- Closes the hatch under a robot's wrist, and carries the gripper's valves and socket.
- Hatch, seen from its centre: opening 66 x 72 mm; M4 threads at (±37.5, ±25) in a flat face 88 mm wide. Sealed with liquid gasket.
- Valve block, 150 g, hung inside: base 36 mm wide, and 68 mm long with its valves. About its port centre: M3 threads at (±13, 0), an M5 exhaust port at (0, 0), and six outlets 7.4 mm across at x = -11, 0, 11 and y = ±10, which come out through the lid.
- Gripper socket: 16 mm thread, held by a nut 19 mm across flats inside.
- Hoses and plugs are changed from below, often.
- 5 to 40 °C. 300 a year.

Block and socket must hang from the lid and pass the hatch with it, so the layout is done within 66 x 72 mm. I put the valve ports 12 mm to one side and the socket 20 mm to the other. The block then clears the opening by 3 mm at its side and 2 mm at its ends, and the nut's corners clear the block by about 3 mm.

The plate is 84 x 83 x 3 mm, laser-cut 5052 aluminium, painted. It overlaps the opening by 9 mm where the screws are and by 5.5 mm on the other sides, which gives the gasket a land.

All holes are plain, as the threads are in the valve block, hatch and nut, so the laser finishes the piece. The outlets get 8 mm holes, 0.3 mm free all round, with 3 mm of metal between neighbours. The socket's hole is 16.4 mm.

CAD program (FreeCAD, mm):

```python
"""Valve lid."""

import FreeCAD as App
import Part
from FreeCAD import Vector

Z = Vector(0, 0, 1)
CLEAR = {3: 3.4, 4: 4.5, 5: 5.5, 6: 6.6, 8: 9, 10: 11}
LID_T = 3
HATCH = {"lid": (84, 83), "screws": (75, 50)}  # below for the valves
VALVE_PITCH = 11
VALVES_AT, VALVE_SCREWS, TOOL_SOCKET_AT = (12, 0), [(-13, 0), (13, 0)], (-20, 0)
AIR_OUTLETS = [(u * VALVE_PITCH, v) for u in (-1, 0, 1) for v in (-10, 10)]


def corners(w, h):
    return [(u * w / 2, v * h / 2) for u in (-1, 1) for v in (-1, 1)]


def oblong(w, h, r, t):
    box = Part.makeBox(w, h, t, Vector(-w / 2, -h / 2, 0))
    return box.makeFillet(r, [e for e in box.Edges if e.BoundBox.ZLength > t / 2])


def valve_lid():
    under_the_block = [(d, [(VALVES_AT[0] + u, VALVES_AT[1] + v) for u, v in points]) for d, points in ((CLEAR[3], VALVE_SCREWS), (8, AIR_OUTLETS), (CLEAR[5], [(0, 0)]))]
    holes = [(CLEAR[4], corners(*HATCH["screws"])), *under_the_block, (16.4, [TOOL_SOCKET_AT])]  # diameter, points
    drills = [Part.makeCylinder(d / 2, LID_T + 2, Vector(x, y, -1), Z) for d, points in holes for x, y in points]
    return oblong(*HATCH["lid"], 5, LID_T).cut(drills)


result = valve_lid()
Part.show(result)
```
